- Carries the ratings of an industrial motor, and must stay on and legible for its whole life.
- Seat: a flat side of the aluminium housing, 64 mm high. Its middle 38 mm is cut by cooling grooves that run lengthwise; the strips above and below are plain.
- Datum: the centre of four blind holes, 2.2 mm across and 3.2 deep, at 72 mm along the motor by 52 mm up.
- Drive screws: 2.5 mm shank, 3.2 mm long, head 4.1 mm.
- Coolant spray; housing up to about 108 °C.
- 1,500 a year.

Adhesive would have only narrow ribs to hold in the middle of this side, so the plate relies on the four drive screws in the plain strips.

It is 5052-H32 aluminium, which resists coolant and expands with the housing. Laser cutting suits 1,500 a year without a die, and the plate is painted. Ratings printed on the paint could wear off under coolant and wiping. So they are etched 0.1 deep into the metal, which leaves 0.4 beneath, and filled with black baked enamel, which coolant and wiping do not take off. Four lines between the upper and lower screws give the motor's 460 V three-phase, 3.9 A, 6.6 N m and 3000 rpm, its brake's 9 N m, 24 V DC and 0.9 A, and IP65.

At 82 × 60 it stays inside the 64 high face and has metal all round the screws. A thickness of 0.5 leaves 2.7 of each shank in the housing. The holes are 2.7, which clears the shank but not the 4.1 head. Corners of R4 leave no sharp points for hands or rags.

The model, in build123d:

```python
"""Nameplate."""

from build123d import *

PLATE = (82, 60)
PLATE_HOLES = (72, 52)
PLATE_R = 4
PLATE_THICK = 0.5
PLATE_HOLE = 2.7
RATINGS = ("AC SERVO MOTOR  IP65", "3~ 460 V  3.9 A", "6.6 N m  3000 rpm", "BRAKE 9 N m  24 V DC  0.9 A")
LETTER_SIZE, LINE_PITCH = 5, 10
ETCH_DEPTH = 0.1  # filled with black baked enamel


def square(side, depth=None):
    return [(sx * side / 2, sy * (depth or side) / 2) for sx in (1, -1) for sy in (1, -1)]


with BuildPart() as plate:
    with BuildSketch():
        RectangleRounded(*PLATE, PLATE_R)
        with Locations(*square(*PLATE_HOLES)):
            Circle(PLATE_HOLE / 2, mode=Mode.SUBTRACT)
    extrude(amount=PLATE_THICK)
    # the ratings, in the outer face
    with BuildSketch(Plane.XY.offset(PLATE_THICK)):
        for k, line in enumerate(RATINGS):
            with Locations((0, ((len(RATINGS) - 1) / 2 - k) * LINE_PITCH)):
                Text(line, LETTER_SIZE)
    extrude(amount=-ETCH_DEPTH, mode=Mode.SUBTRACT)

result = plate.part
```
